- Safety stop: keeps an adjusting needle from being screwed or blown out of an air cylinder.
- Sits in a plain counterbore in cast aluminium, 10 mm across and 2.7 mm deep. In its floor is the needle's bore, 6.6 mm wide at the mouth.
- The needle's 4 mm stem must pass through and turn freely. Its 5.9 mm shoulder comes up against this part.
- Outward load: 42 N from air at 15 bar, and about 300 N if someone forces the key at 0.3 Nm.
- Goes in from outside in one straight push, after the needle. Nothing may stand above the counterbore.
- No removal in normal service.
- 60,000 a year.

A plain counterbore and a straight push suit a toothed washer that grips by itself. At 60,000 a year it is stamped from 0.4 mm hard spring-steel strip in a progressive die.

The 4.5 mm hole clears the stem but catches the 5.9 mm shoulder. The 6.8 mm centre rests on the rim of the needle's bore. Six teeth, each 3 mm wide, rise outward at 40 degrees and reach 0.1 mm a side beyond the counterbore's wall. They trail on the way in. When the needle pushes the centre outward, the teeth try to flatten, spread and bite harder.

Their tips are cut to the wall's arc, so each bites over its whole width. They grip about 0.8 mm above the floor, well below the outer face. The grip is estimated at 1 kN, above the 300 N needed, and is still to be tested.

CAD program (FreeCAD, mm):

```python
"""Needle retainer."""

import FreeCAD as App
import Part
from FreeCAD import Vector
from math import cos, radians, sin, sqrt

RETAINER_BORE = 10
RETAINER_T, RETAINER_D, RETAINER_HOLE = 0.4, 6.8, 4.5
TEETH, TOOTH_W, TOOTH_ANGLE, TOOTH_BITE = 6, 3, 40, 0.1
TOOTH_ROOT, TOOTH_BEND_R, TOOTH_REACH = RETAINER_D / 2, 4 * RETAINER_T, RETAINER_BORE / 2 + TOOTH_BITE
TOOTH_L, TOOTH_SIDE_L = [(reach - TOOTH_ROOT - (TOOTH_BEND_R + RETAINER_T) * sin(radians(TOOTH_ANGLE))) / cos(radians(TOOTH_ANGLE))
                         for reach in (TOOTH_REACH, sqrt(TOOTH_REACH**2 - (TOOTH_W / 2) ** 2))]


def tooth_tip():
    """The straight end of a tooth, in the flat; its arc lies on the counterbore's wall."""
    half = TOOTH_W / 2
    z = -RETAINER_T / 2
    start, end = Vector(TOOTH_SIDE_L, half, z), Vector(TOOTH_SIDE_L, -half, z)
    sides = Part.makePolygon([start, Vector(0, half, z), Vector(0, -half, z), end])
    arc = Part.Arc(end, Vector(TOOTH_L, 0, z), start).toShape()
    return Part.Face(Part.Wire(sides.Edges + [arc])).extrude(Vector(0, 0, RETAINER_T))


def bend_point(radius, angle, y=0):
    """A point of the tooth's bend, at an angle from its root."""
    a = radians(angle)
    return Vector(TOOTH_ROOT + radius * sin(a), y, RETAINER_T + TOOTH_BEND_R - radius * cos(a))


y = -TOOTH_W / 2
inner, outer = TOOTH_BEND_R, TOOTH_BEND_R + RETAINER_T
lower = [bend_point(outer, a, y) for a in (0, TOOTH_ANGLE / 2, TOOTH_ANGLE)]
upper = [bend_point(inner, a, y) for a in (TOOTH_ANGLE, TOOTH_ANGLE / 2, 0)]
root = Part.makePolygon([upper[2], Vector(0, y, RETAINER_T), Vector(0, y, 0), lower[0]])
profile = Part.Wire(root.Edges + [
    Part.Arc(*lower).toShape(),
    Part.LineSegment(lower[2], upper[0]).toShape(),
    Part.Arc(*upper).toShape(),
])
tooth = Part.Face(profile).extrude(Vector(0, TOOTH_W, 0))

tip = tooth_tip()
tip.Placement = App.Placement(bend_point(TOOTH_BEND_R + RETAINER_T / 2, TOOTH_ANGLE),
                              App.Rotation(Vector(0, 1, 0), -TOOTH_ANGLE))
tooth = tooth.fuse(tip).removeSplitter()

retainer = Part.makeCylinder(RETAINER_D / 2, RETAINER_T)
retainer = retainer.multiFuse([tooth.rotated(Vector(0, 0, 0), Vector(0, 0, 1), i * 360 / TEETH)
                               for i in range(TEETH)]).removeSplitter()
hole = Part.makeCylinder(RETAINER_HOLE / 2, 3 * RETAINER_T, Vector(0, 0, -RETAINER_T))
retainer = retainer.cut(hole).removeSplitter()

result = retainer
Part.show(result)
```
